The switching mechanism of a 1600 A circuit breaker hangs between two upright steel frames, each 3 mm thick, whose inner faces must stay 112 mm apart. Three rods of one design join them through 8 mm holes: one is the pivot of a latched cradle, one stops the cradle's swing and steadies two fixed plates, and one is the pivot of a latch claw. All these plates have 12 mm bores and sit near mid-length, with grease. The cradle loads its rod most, with an estimated 3 kN across the middle just before the contacts open. The handle's lever sweeps past only 0.8 mm outside the frames. With 2,000 breakers a year, 6,000 rods are needed.

The rod has to space the frames, serve as a bearing and carry 3 kN at mid-span.

- **Material:** with its ends merely supported, the rod sees 3,000 × 112/4 = 84,000 Nmm. On an 11.94 mm body (167 mm³) that is about 500 MPa. S355 would yield, so the rod is 42CrMo4, turned, hardened and ground.
- **Body:** 11.94 mm leaves 0.06 mm in the 12 mm bores. One plain diameter serves all three places.
- **Shoulders:** they stand 112 mm apart, so pressing the frames home sets their distance without a gauge.
- **Ends:** 8.05 mm in an 8 mm hole is a 0.05 mm press fit. Each end is 3 mm long and finishes flush with the frame, because the lever passes 0.8 mm away and leaves no room for a nut or clip. A 0.4 mm chamfer leads it in.

The part in CadQuery (millimetres):

```python
"""Tie rod."""

import cadquery as cq

SHAFT = 12
SPIGOT = 8
FIT = 0.06
TIGHT = 0.05
FRAME_X = 56
FRAME_T = 3

PIN_CHAMFER = 0.4

spigots = (
    cq.Workplane("XY")
    .cylinder(2 * (FRAME_X + FRAME_T), (SPIGOT + TIGHT) / 2)
    .faces("<Z or >Z")
    .edges()
    .chamfer(PIN_CHAMFER)
)

result = (
    cq.Workplane("XY")
    .cylinder(2 * FRAME_X, (SHAFT - FIT) / 2)
    .union(spigots)
)
```
